Inside the front of a guitar body, this piece joins the two sides and takes the neck's bolts. Measure down from the top's outer face and back from the body's front. The sides are 2.5 mm thick and flat inside for 66 mm across the centre line. The top is 2.8 mm thick. The back is 2.5 mm thick, its outer face 100 mm down at the front and falling 3° toward the tail, with a 4,600 mm arch across. Two M6 bolts pass through on the centre line, 52 and 72 mm down, each tightened to about 1 kN under an 18 mm washer. The truss rod's end block, 6 mm wide with its underside 9.2 mm down, must drop in from above and centre the neck. The rod's 7 mm adjuster starts 35 mm back and must turn freely. We need 3,000 a year, for indoor use.

The block has to spread the bolts' clamping and give the sides, top and back broad glue faces. Mahogany does this at low weight. It is sawn to 64 x 32 mm, which stays on the flat part of the sides and ends 0.5 mm short of the adjuster.

The foot is sawn to the back's 3° slope and left flat: over 64 mm the arch rises only 0.1 mm, which glue fills. A routed slot, 6.2 mm wide and open at the top, takes the 6 mm rod block with 0.1 mm each side, so the neck is centred as it drops in.

The bolt holes are 7 mm, so the bolts clamp without fighting the slot. Under each washer the pressure is 1,000 N over 216 mm², or 4.6 N/mm².

The model, in CadQuery:

```python
"""Neck block."""

from math import atan, cos, tan
import cadquery as cq

CORNERS = [(61, 0, 325), (154, 16, 65), (136, 185, 105), (197, 312, 155), (199, 444, 118), (61, 480, 217)]  # half the plan: x, y, radius
BODY_L = CORNERS[-1][1]
NECK_DEPTH, TAIL_DEPTH = 100, 125
TOP_T = 2.8  # two quarter-sawn boards, edge-glued, sanded and braced at 6 % moisture; flat
SIDE_T, BACK_T = 2.5, 2.5  # three veneers each
BLOCK_W = 64
NECK_BLOCK_T = 32
TRUSS_ROD_W = 6
TRUSS_ROD_H = 9
CHANNEL_W = TRUSS_ROD_W + 0.2
CHANNEL_DEPTH = TRUSS_ROD_H + 0.2
BOLTS_Z = (-52, -72)
BOLT_HOLE = 7
TAPER = atan((TAIL_DEPTH - NECK_DEPTH) / BODY_L)  # radians
BLOCK_FOOT = -NECK_DEPTH + (BACK_T + 0.1) / cos(TAPER)  # z of the sloping foot at y = 0


def end_block(y, thick):
    return (
        cq.Workplane("YZ")
        .polyline([
            (y, -TOP_T),
            (y + thick, -TOP_T),
            (y + thick, BLOCK_FOOT - (y + thick) * tan(TAPER)),
            (y, BLOCK_FOOT - y * tan(TAPER)),
        ])
        .close()
        .extrude(BLOCK_W / 2, both=True)
    )


# seats the truss rod's end block, which also centres the neck
channel = cq.Workplane("XZ").rect(CHANNEL_W, 2 * CHANNEL_DEPTH).extrude(-2 * NECK_BLOCK_T)

bolt_holes = (
    cq.Workplane("XZ")
    .pushPoints([(0, z) for z in BOLTS_Z])
    .circle(BOLT_HOLE / 2)
    .extrude(-2 * NECK_BLOCK_T)
)

result = end_block(SIDE_T, NECK_BLOCK_T).cut(channel).cut(bolt_holes)
```
